The back of a classroom robot's column needs one plate for everything the user plugs in or presses. Datum: the middle of the plate.

- It lies on a flat seat of 52 x 62 mm round an opening of 39 x 54 mm. Pilot holes for 2.2 mm screws are at x ±22.8, y ±27.
- Stop button: 16 mm neck, 20 mm nut, 30 mm head that starts 13 mm above the plate.
- Power socket: 12 mm neck, 13.8 mm rim, 14 mm hexagon nut.
- Rocker switch: cut-out 19.2 x 13 mm, rim 21 x 15 mm.
- Two pin sockets: cut-outs 22 x 5.5 and 7 x 5.5 mm, with rims 0.9 mm wider at each end and 0.7 mm above and below. Their latches suit a 1.5 mm plate.
- A palm presses the stop with 50 N.
- Plugs must go in past the stop's head.
- 100 a year, handled daily.

The latches fix the thickness at 1.5 mm. I choose 5052-H32 sheet, laser-cut and deburred for daily handling. All cut-outs come in one pass, in true position to each other.

The stop gets the upper half, at y 14, where a palm finds it alone. The pin sockets lie side by side at y −5.5; their rims stay just outside the 30 mm head seen from the front, so plugs go in straight. Power socket and switch share the bottom row at y −18, with 1.6 mm between their rims. The narrowest web between cut-outs is 3.2 mm.

Taken as a beam across the 39 mm opening, a 50 N push bends the thinnest section with about 70 MPa, well under the sheet's yield. The outline matches the seat, with 3 mm corners. Screw holes are 2.5 mm.

CAD program (FreeCAD, mm):

```python
"""Port panel."""

import FreeCAD as App
import Part
from FreeCAD import Vector

SHEET = 1.5
PANEL_W = 52
PANEL_H = 62
PANEL_HOLES = [(x, y) for x in (-22.8, 22.8) for y in (-27, 27)]
STOP_AT, JACK_AT, SWITCH_AT, PORT_AT, REMOTE_AT = (0, 14), (-10.5, -18), (8.5, -18), (6.5, -5.5), (-13, -5.5)
STOP_HOLE, JACK_HOLE, SWITCH_HOLE, PORT_HOLE, REMOTE_HOLE = 16.2, 12.2, (19.2, 13), (22, 5.5), (7, 5.5)
CLEAR = {1.6: 1.8, 2: 2.2, 2.2: 2.5, 2.5: 2.7, 2.9: 3.2, 3: 3.4, 4: 4.5}

panel = Part.makeBox(PANEL_W, PANEL_H, SHEET, Vector(-PANEL_W / 2, -PANEL_H / 2, 0))
panel = panel.makeFillet(3, [e for e in panel.Edges if e.BoundBox.ZLength > SHEET / 2])

holes = []
for spots, d in ((PANEL_HOLES, CLEAR[2.2]), ([STOP_AT], STOP_HOLE), ([JACK_AT], JACK_HOLE)):
    for x, y in spots:
        holes.append(Part.makeCylinder(d / 2, SHEET + 2, Vector(x, y, -1)))
for (x, y), (w, h) in ((SWITCH_AT, SWITCH_HOLE), (PORT_AT, PORT_HOLE), (REMOTE_AT, REMOTE_HOLE)):
    holes.append(Part.makeBox(w, h, SHEET + 2, Vector(x - w / 2, y - h / 2, -1)))

result = panel.cut(holes)
Part.show(result)
```
